A toy's round radio controller closes a see-through tub that stores its charging lead, and 200,000 tubs are needed a year. Measured down from the rim, the controller's belt is 74.8 mm across, and its supporting step, 73.0 to 74.6 mm across, must land at 3 mm. Three nubs, each 12 degrees long, at 0, 120 and 240 degrees, reach 75.9 mm across at 1.15 to 1.35 mm down and should hold it. Below 12 mm the controller is a drum that measures 72.6 mm over the wound lead, and it ends at 24.5 mm. A plug 38 × 16 × 8 mm and loose cable lie underneath. A thumb at 90 degrees must get under the step to lift the controller out, and 110 N may press down on it indoors.

The contents must show, so I choose transparent ABS, injection moulded with a 1.4 mm wall and a polished cavity. The mouth is 75.2 mm, which leaves 0.2 mm all round the belt. At 3 mm down the bore steps in to 73.5 mm, so the controller rests on a ring 0.55 mm wide. Under 110 N that ring sees only about 1 MPa.

A shallow groove runs round the mouth, broken only by the thumb's notch. The nubs catch 0.35 mm deep in it, shallow enough to strip off the core, so the tool needs no side action. About 1 mm of wall remains behind the groove.

A notch 10 mm deep, flared by 30 degrees a side, opens the rim at 90 degrees and bares the controller's step to the thumb. The total height of 46 mm leaves 20 mm under the drum for the plug and loose cable.

The model, in FreeCAD:

```python
"""Bowl. Origin in the middle of the floor's underside, z upward; the rim, from which the brief measures down, is at z = 46."""

import math
import FreeCAD as App
import Part
from FreeCAD import Vector

DRAFT = 1
BOWL_R, BOWL_WALL = 39, 1.4
BOWL_H, BOWL_KNEE, BOWL_FOOT_R = 46, 14.5, 32.5
SEAT_STEP, SEAT_DROP = 0.8, 1  # the ledge under the collar that the transmitter sits on
KNEE_ROUND, FOOT_ROUND = 30, 5
SEAM_Z = BOWL_H - 2  # the controller's upper and lower halves meet here; nub() counts its heights from here
NUB_R = 37.95
NUB_CREST = (0.65, 0.85)
NOTCH_W, NOTCH_DEPTH, NOTCH_LEAN = 18, 10, 30  # in the back of the rim, where a thumb lifts the transmitter by its ledge
BELT_R = 37.4
BELT_H = 1.8


def tan(degrees):
    return math.tan(math.radians(degrees))


def outline(points):
    """A face in the XZ plane through corners (x, z), or (x, z, radius) where they are rounded."""
    corners = [Vector(p[0], 0, p[1]) for p in points]
    arcs, ends = [], []
    for i, p in enumerate(points):
        corner = corners[i]
        if len(p) == 2:
            arcs.append(None)
            ends.append((corner, corner))
            continue
        radius = p[2]
        back = (corners[i - 1] - corner).normalize()
        ahead = (corners[(i + 1) % len(corners)] - corner).normalize()
        half = back.getAngle(ahead) / 2
        inward = (back + ahead).normalize()
        start = corner + back * (radius / math.tan(half))
        end = corner + ahead * (radius / math.tan(half))
        middle = corner + inward * (radius / math.sin(half) - radius)
        arcs.append(Part.Arc(start, middle, end).toShape())
        ends.append((start, end))
    edges = []
    for i, arc in enumerate(arcs):
        edges.append(Part.LineSegment(ends[i - 1][1], ends[i][0]).toShape())
        if arc:
            edges.append(arc)
    return Part.Face(Part.Wire(edges))


def mirrored(points):
    return [(-p[0], *p[1:]) for p in points]


def both_sides(half):
    """A symmetric outline from the corners of its right half."""
    return half + mirrored([p for p in half[::-1] if p[0]])


def turned(points):
    """A half section (radius, height) revolved about z."""
    return outline(points).revolve(Vector(0, 0, 0), Vector(0, 0, 1), 360)


def nub(play=0):
    low, high = NUB_CREST
    return [(BELT_R - 0.2, -play), (BELT_R, -play), (NUB_R + play, low), (NUB_R + play, high + play), (BELT_R - 0.2, BELT_H - 0.1 + play)]


def bowl_wall(inset):
    """The bowl's wall from the middle of its floor to the knee, drawn in by inset."""
    knee = BOWL_R - SEAT_STEP - (BOWL_H - BOWL_KNEE) * tan(DRAFT)
    lean = math.degrees(math.atan2(knee - BOWL_FOOT_R, BOWL_KNEE))
    return [(0, inset), (BOWL_FOOT_R - inset * tan(45 - lean / 2), inset, FOOT_ROUND - inset), (knee - inset, BOWL_KNEE + inset * tan(lean / 2), KNEE_ROUND - inset)]


def thumb_notch():
    low = BOWL_H - NOTCH_DEPTH
    face = outline(both_sides([(NOTCH_W / 2, low, 6), (NOTCH_W / 2 + (NOTCH_DEPTH + 1) * tan(NOTCH_LEAN), BOWL_H + 1)]))
    return face.extrude(Vector(0, 2 * BOWL_R, 0))


mouth, seat = BOWL_R - BOWL_WALL, SEAM_Z - SEAT_DROP
collar = [(BOWL_R - SEAT_STEP - 0.1, seat - 2.5, 2), (BOWL_R - 0.05, seat - 0.5, 2), (BOWL_R, BOWL_H, 0.3), (mouth + 0.45, BOWL_H), (mouth, BOWL_H - 0.45), (mouth - 0.04, seat), (mouth - SEAT_STEP - 0.05, seat)]
bowl = turned([*bowl_wall(0), *collar, *bowl_wall(BOWL_WALL)[::-1]])
bowl = bowl.cut(turned([(r, SEAM_Z + z) for r, z in nub(0.03)]))
bowl = bowl.cut(thumb_notch())

result = bowl.removeSplitter()
Part.show(result)
```
